This bar joins the two guide rods of a robot's sliding safety bumper to the carrier in front of them. Measured from the bar's middle, the rods lie at ±140 mm, are 25 mm thick, stand square to its rear face and have M12 threads in their ends; a stop sleeve 42.4 mm across sits round each of them against the same face, a return spring 45 mm inside and 52 mm outside seats on that face round each sleeve, and two upright plates 12 mm thick with edges 58 mm high meet the front face at ±190 mm, centred on the rods' height. The bumper is pushed back with up to 500 N, at worst 680 mm to one side of the middle, in mud and rain; one machine needs one, so 60 a year.

The push at the bumper's end decides the thickness. 500 N × 0.68 m = 340 Nm tries to turn the carrier, and the two rods, held straight by their guides, resist it with about 170 Nm each. The bar passes that moment on, and its weakest section is at a rod's hole, where 70 mm of height is reduced to 56.5 mm.

At 12 mm thick the modulus there is 1,356 mm³ and the stress at most 125 MPa, about half of S235's yield. At 8 mm the same limit would be about 280 MPa, above the yield.

The height of 70 mm leaves 6 mm above and below the upright plates for their welds, and about 14 mm round the sleeves, of which the springs leave 9 mm free. A spring clears its sleeve by only 1.3 mm, so the sleeve's foot must be bevelled and its weld ground flush with the outside. The length of 412 mm leaves 10 mm outside each plate, again for its weld.

Two 13.5 mm holes take M12 bolts into the rods. The bar is laser-cut, welded into the carrier and powder-coated, with a circle 25 mm across masked round each hole on both faces: paint under the rod's end or the bolt's head would creep and slacken the joint that holds 170 Nm. The bare ring left round each bolt's head is painted by brush once the bolt is tight, against rust.

CAD program (CadQuery, mm):

```python
"""Bumper crossbar, drawn in the robot's coordinates: the bar's middle is at x = 0, y = 68, z = 330, and its front face looks to -y."""

import cadquery as cq

CLEAR = {3: 3.4, 4: 4.5, 5: 5.5, 6: 6.6, 8: 9, 10: 11, 12: 13.5, 16: 17.5, 20: 22}  # ISO 273
ROD_X = 140
ROD_Z = 330
CROSSBAR_Y, CROSSBAR_T, CROSSBAR_HALF, CROSSBAR_H = 62, 12, 206, 70


def pm(value):
    return value, -value


def across(y):
    """Workplane with x and z as its axes; it faces -y."""
    return cq.Workplane("XZ", origin=(0, y, 0))


ROD_HOLES = [(x, ROD_Z) for x in pm(ROD_X)]
ROD_START = CROSSBAR_Y + CROSSBAR_T

bar = (
    across(ROD_START)
    .center(0, ROD_Z)
    .rect(2 * CROSSBAR_HALF, CROSSBAR_H)
    .extrude(CROSSBAR_T)
    .edges("|Y")
    .fillet(6)
)
rods = across(ROD_START).pushPoints(ROD_HOLES).circle(CLEAR[12] / 2).extrude(CROSSBAR_T)

result = bar.cut(rods)
```
